A robot's wrist is bent by a shaft with a mitre pinion. That shaft, its bearings and its pinion are to be built and shimmed on the bench, then put into the wrist head from behind and taken out again for service. This part holds them. Datum: the head's rear face; z forward, mm.

The head is bored 78 to z 60, then 72 to z 221, with four M5 threads on a circle of 92. Behind the face lies a tube of 109 bore. Two bearings, 25 x 47 x 12, sit at z 46 to 58 and z 178 to 190; a wave washer, 2.2 high, lies in front of the rear one. The shaft between them is 30 across. The pinion pushes with 700 N sideways and 180 N rearwards, 16 in front of the front bearing. Twenty a year.

Everything here depends on two bearing seats being in line, 132 mm apart, so the part is one turned C45 sleeve with its seats ground in one holding.

A 54 mm long pilot, 0.04 under the 78 mm bore, aligns it in the head. In front the sleeve slims to 60 mm and reaches on freely to the pinion. A flange of 104 x 6 mm fits inside the 109 mm tube and takes four M5. Two threaded holes on the same circle jack the sleeve out, since a close pilot that long may stick.

Between the bearings the bore is 41 mm, which clears the shaft and leaves a step at each end. The front bearing bears on its step and passes the pinion's thrust to the sleeve. The rear one floats on the wave washer. Both seats are 47.01 mm, so the still outer rings can slide.

The model, in CadQuery:

```python
"""Bend sleeve. z points forward; z = 0 is the axis that the wrist bends about, 235 in front of the head's rear face."""

import math
import cadquery as cq


def circle_of(across, count, start=0, centre=(0, 0)):
    turns = [math.radians(start + 360 * k / count) for k in range(count)]
    return [(centre[0] + across / 2 * math.cos(t), centre[1] + across / 2 * math.sin(t)) for t in turns]


FOREARM = 976
SCREW_5_CLEAR = 5.5
FIT = 0.04
SLIP = 0.01  # play of a ball bearing's still ring, which slides, so that only the turning ring's fit takes from the clearance
BALL_25 = (25, 47, 12, "sealed ball bearing 6005 C3")
SLEEVE_25 = BALL_25[1] + SLIP  # H7
WAVE_25_HIGH = 2.2  # high is the fitted height; the washer is 3.9 high when free
BEND_PINION_BACK = 45
FOREARM_END = 745
NECK_X = FOREARM_END - FOREARM
SLEEVE_SEAT, SLEEVE_COLLAR, SLEEVE_SCREWS, SLEEVE_JACKS = (78, 60), (104, 6), circle_of(92, 4, 45), circle_of(92, 2, 90)  # across, long


def half_section(points):
    """Points (diameter, z), or (diameter, z, chamfer), as a closed outline of (radius, z)."""
    plain, out = [cq.Vector(p[0] / 2, p[1]) for p in points], []
    for k, p in enumerate(points):
        near = (plain[k - 1], plain[(k + 1) % len(plain)])
        out += [plain[k] + (q - plain[k]).normalized() * p[2] for q in near] if len(p) > 2 else [plain[k]]
    return [(v.x, v.y) for v in out]


def turned(points):
    return cq.Workplane("XZ").polyline(half_section(points)).close().revolve(360, (0, 0), (0, 1))


SLEEVE_X = (NECK_X - 4, -BEND_PINION_BACK)
SLEEVE_BACK, SLEEVE_PILOT = SLEEVE_X[0] - SLEEVE_COLLAR[1], SLEEVE_X[0] + SLEEVE_SEAT[1] - 6
BEND_BEARINGS = (SLEEVE_X[0] + 58 - BALL_25[2], SLEEVE_X[1] - BALL_25[2])
BEND_SPRING = BEND_BEARINGS[0] + BALL_25[2]
BEND_SLEEVE = [(SLEEVE_25, SLEEVE_BACK, 0.8), (SLEEVE_COLLAR[0], SLEEVE_BACK, 0.5), (SLEEVE_COLLAR[0], SLEEVE_X[0]), (SLEEVE_SEAT[0] - FIT, SLEEVE_X[0]),
               (SLEEVE_SEAT[0] - FIT, SLEEVE_PILOT, 1), (60, SLEEVE_PILOT), (60, SLEEVE_X[1], 1), (SLEEVE_25, SLEEVE_X[1], 0.8),
               (SLEEVE_25, BEND_BEARINGS[1]), (41, BEND_BEARINGS[1]), (41, BEND_SPRING + WAVE_25_HIGH), (SLEEVE_25, BEND_SPRING + WAVE_25_HIGH)]

collar = cq.Workplane("XY", origin=(0, 0, SLEEVE_BACK))
screw_holes = collar.pushPoints(SLEEVE_SCREWS).circle(SCREW_5_CLEAR / 2).extrude(SLEEVE_COLLAR[1], combine=False)
jack_holes = collar.pushPoints(SLEEVE_JACKS).circle(5 / 2).extrude(SLEEVE_COLLAR[1], combine=False)

result = turned(BEND_SLEEVE).cut(screw_holes).cut(jack_holes)
```
